Behind a robot's elbow the main harness ends in a plug block, from which leads go on to three motors and a valve box. Design the housing, open to the robot's right for a flat lid.

Datum: the lower left of four M6 threads in the elbow's flat rear face. The others lie 55 mm to the right and 30 mm up.

- Through the front: three motor leads, 1, 30 and 59 right, 61 up; harness, 60 mm hole, 28 right, 48 down.
- Through the rear: a lead and an air hose, 35 right, 29 up and 57 down.
- Through the top: encoder leads, 26 right, 123 behind.
- Small leads use grommets for 20 mm holes.
- Plug block: 131 high, 92 deep toward the lid, 66 front to back over its plugs. Its foot lies 22 left of the datum, with M4 threads 94 behind, 42 up and 48 down.

The head of a link's pin stands 45 mm to the left. The plugs are watertight themselves. 400 a year.

Leads pass through three walls and the block stands on a fourth, so a tray folded from one sheet does the job: a floor and four walls, each with one straight bend. It is laser-cut from 3 mm S235 with all its holes, so their places don't depend on a drilling jig.

The tray measures 150 x 172 mm and is 103 mm deep, so the 92 mm block fits under the lid. Its floor lies 25 mm left of the datum, clear of the link's pin.

The front wall carries the box on four M6 screws. They go in from inside, past the open lid side. The floor has two holes for the block and four for the posts that hold the lid. The front upper post sits 21 mm lower than its neighbour at the rear, out of the way of the motor leads.

The corners are not welded. A gap of about 4 mm stays open at each, which saves a step and lets coolant drain. That is acceptable only because the plugs are watertight.

The model, in CadQuery:

```python
"""Junction box.

The tray lies on its floor: x points ahead, y up the robot and z toward the lid, from the middle of the floor's outer face.
The brief's datum is at (75, 3, 25). BOX_X, BOX_Y, BOX_Z, BOX_SCREWS and the places of the lead, loop, harness and encoder holes
count from the middle of the elbow's pivot instead, with x ahead, y to the left and z up; there the datum is at (-362, 10, 25).
"""

import math
import cadquery as cq

UP = cq.Vector(0, 0, 1)

BOX_X, BOX_Y, BOX_Z, BOX_SCREWS = -362, 35, 22, [(y, z) for y in (-45, 10) for z in (25, 55)]
BOX_T, BOX_L, BOX_H, BOX_DEEP = 3, 150, 172, 103
POST_X, POST_Y, LOW_POST_Y = 58, 69, 48
# the upper front post stands below the motor leads
BOX_POSTS = [(POST_X, LOW_POST_Y), (-POST_X, POST_Y), (-POST_X, -POST_Y), (POST_X, -POST_Y)]
BOX_HALF = (BOX_L / 2 - 2 * BOX_T, BOX_H / 2 - 2 * BOX_T)
LEAD_HOLES, LOOP_HOLES, HARNESS_HOLE = [(-49, 86), (-20, 86), (9, 86)], [(-25, 54), (-25, -32)], (-18, -23)  # y, z
HARNESS_HOLE_D = 60
ENCODER_HOLE = (-485, -16)  # x, y
BLOCK_X = -19
BLOCK_SCREWS = (-45, 45)


def box_hole(y, z, d, side):
    return BOX_HALF[1] + side * (z - BOX_Z), BOX_Y - y, d


def flange(a, b, height, holes=()):
    """A bend and its wall along the floor's edge from a to b, with holes (along the edge, height, diameter)."""
    t = BOX_T
    start, end = cq.Vector(*a, 0), cq.Vector(*b, 0)
    along = (end - start).normalized()
    out = along.cross(UP)
    c = math.sqrt(0.5)
    wall = (
        cq.Workplane(cq.Plane(origin=start, xDir=out, normal=along * -1))
        .moveTo(0, 0)
        .threePointArc((2 * t * c, 2 * t * (1 - c)), (2 * t, 2 * t))
        .lineTo(2 * t, height)
        .lineTo(t, height)
        .lineTo(t, 2 * t)
        .threePointArc((t * c, t * (2 - c)), (0, t))
        .close()
        .extrude(-(end - start).Length)
    )
    face = cq.Plane(origin=start, xDir=along, normal=out)
    for s, high, d in holes:
        wall = wall.cut(cq.Workplane(face).center(s, high).circle(d / 2).extrude(2 * t + 1))
    return wall


floor = (
    cq.Workplane("XY")
    .box(2 * BOX_HALF[0], 2 * BOX_HALF[1], BOX_T, centered=(True, True, False))
    .cut(cq.Workplane("XY").pushPoints(BOX_POSTS).circle(5.5 / 2).extrude(BOX_T))
    .cut(cq.Workplane("XY").pushPoints([(BLOCK_X, y) for y in BLOCK_SCREWS]).circle(4.5 / 2).extrude(BOX_T))
)

x, y = BOX_HALF
lower = flange((-x, -y), (x, -y), BOX_DEEP)
front = flange(
    (x, -y),
    (x, y),
    BOX_DEEP,
    [
        *(box_hole(*p, 6.6, 1) for p in BOX_SCREWS),
        *(box_hole(*p, 20, 1) for p in LEAD_HOLES),
        box_hole(*HARNESS_HOLE, HARNESS_HOLE_D, 1),
    ],
)
upper = flange((x, y), (-x, y), BOX_DEEP, [(BOX_X - 2 * BOX_T - ENCODER_HOLE[0], BOX_Y - ENCODER_HOLE[1], 20)])
rear = flange((-x, y), (-x, -y), BOX_DEEP, [box_hole(*p, 20, -1) for p in LOOP_HOLES])

result = floor.union(lower).union(front).union(upper).union(rear)
```
